Design the housing for the last gear stage of a folding wing; 400 a year. Datum: the hinge axis, along y; x outward, z across both.

- It bolts to a flat face at x = -40 with M5 threads at y = ±19.5, z = ±30, and passes a 55 × 107 mm opening.
- A toothed sector, 14 mm wide with a tip radius of 57.3, swings through it about the hinge.
- The pinion's axis is at x = -67.5, its tip radius 13.2. It runs in two 6001 bearings (12 × 28 × 8), centred at y = ±18, and goes in from +y.
- A motor mount lies on the end face at y = 26: spigot 27.98 × 3.7, four M4 screws at x = -67.5 ± 14, z = ±16.
- Two M8 proximity switches come in from -y, at x = -48, z = ±10.

The tooth force reaches 1.3 kN. The air is damp.

Bearing seats set the process: they must line up with each other and with the motor's spigot. A block of 6061-T6, 46 × 52 × 104 mm, is milled, and one 28.02 mm bore from the motor's end serves both bearings and the spigot. It stops 4 mm before the far end at a shoulder with a 24 mm hole. The pinion's teeth pass down the same bore with 0.8 mm to spare.

The sector needs a pocket 16 mm wide. Two steps follow its circle: the floor is at x = -50 over ±45 mm, and at x = -59 over ±32 mm. That clears the tips by 1.7 mm at the floor and 0.8 mm at the rounded corners, and leaves more metal than one deep pocket. The ends have 5.5 mm radii for the cutter.

The M5 screws go in from the back, with their heads fully sunk. At 1.3 kN, acting 27.5 mm from the joint, each takes at most about 400 N. The aluminium stays bare.

CAD program (FreeCAD, mm):

```python
"""Gear case."""

import math
import FreeCAD as App
import Part
from FreeCAD import Vector

X, Y = Vector(1, 0, 0), Vector(0, 1, 0)


def tan(degrees):
    return math.tan(math.radians(degrees))


def grid(xs, ys):
    return [(x, y) for x in xs for y in ys]


def both(value):
    return (-value, value)


CLEAR = {2.9: 3.2, 3: 3.4, 3.5: 4, 4: 4.5, 4.2: 4.5, 5: 5.5, 8: 9}
LEAD_IN = 0.6
TAPPED = {4: (3.3, 13, 10), 5: (4.2, 16, 12), 8: (6.8, 20, 16)}  # drill, its depth, depth of thread
MODULE = 1.5
WHEEL_TEETH = 75
PINION_TEETH = 15
PINION_X = -MODULE * (WHEEL_TEETH + PINION_TEETH) / 2
BEARING_D = 28
BEARING_W = 8
BEARING_OFF = 14
FORK_BACK = -40
POCKET_HALF = 8
POCKET_R = 5.5
CASE_BACK, CASE_HALF_Y, CASE_HALF_Z = -86, 26, 52
CASE_POCKETS = [(-50, 45), (-59, 32)]  # floor and half length of the two steps in which the sector swings
CASE_SCREWS, MOTOR_SCREWS = grid(both(19.5), both(30)), grid(both(16), both(14))
SWITCH_AT = grid([-48], both(10))  # the sector uncovers each 3 degrees before its stop


def rod(start, along, d, length):
    return Part.makeCylinder(d / 2, length, Vector(*start), along)


def tapped(start, along, size):
    """A blind hole that ends in the drill's point; a thread is plain, at its major diameter."""
    d, depth, tap_depth = TAPPED[size]
    point = Part.makeCone(d / 2, 0, d / 2 / tan(59), Vector(*start) + along * depth, along)
    return [rod(start, along, d, depth), point, rod(start, along, size, tap_depth)]


def lead_in(start, along, d):
    return Part.makeCone(d / 2 + LEAD_IN, d / 2 - 1, LEAD_IN + 1, Vector(*start), along)


def block(xs, ys, zs, r=0):
    """A box, its edges along x rounded to r."""
    solid = Part.makeBox(xs[1] - xs[0], ys[1] - ys[0], zs[1] - zs[0], Vector(xs[0], ys[0], zs[0]))
    if r:
        solid = solid.makeFillet(r, [e for e in solid.Edges if e.BoundBox.XLength > 1])
    return solid


CASE_SINK, CASE_SINK_D, BEARING_RELIEF = 5.5, 9.5, 24
BEARING_Z = (-BEARING_OFF - BEARING_W, BEARING_OFF)
SEAT_DEEP = CASE_HALF_Y - BEARING_Z[0]
SEAT_D = BEARING_D + 0.02

case = block((CASE_BACK, FORK_BACK), both(CASE_HALF_Y), both(CASE_HALF_Z))
cuts = [
    rod((PINION_X, CASE_HALF_Y, 0), -Y, SEAT_D, SEAT_DEEP),
    lead_in((PINION_X, CASE_HALF_Y, 0), -Y, SEAT_D),
    rod((PINION_X, CASE_HALF_Y, 0), -Y, BEARING_RELIEF, 2 * CASE_HALF_Y),
]
for floor, half in CASE_POCKETS:
    cuts.append(block((floor, FORK_BACK), both(POCKET_HALF), both(half), POCKET_R))
for y, z in CASE_SCREWS:
    cuts.append(rod((CASE_BACK, y, z), X, CLEAR[5], FORK_BACK - CASE_BACK))
    cuts.append(rod((CASE_BACK, y, z), X, CASE_SINK_D, CASE_SINK))
for z, x in MOTOR_SCREWS:
    cuts.extend(tapped((PINION_X + x, CASE_HALF_Y, z), -Y, 4))
for x, z in SWITCH_AT:
    cuts.append(rod((x, 0, z), -Y, 8, CASE_HALF_Y))

for tool in cuts:
    case = case.cut(tool)

result = case.removeSplitter()
Part.show(result)
```
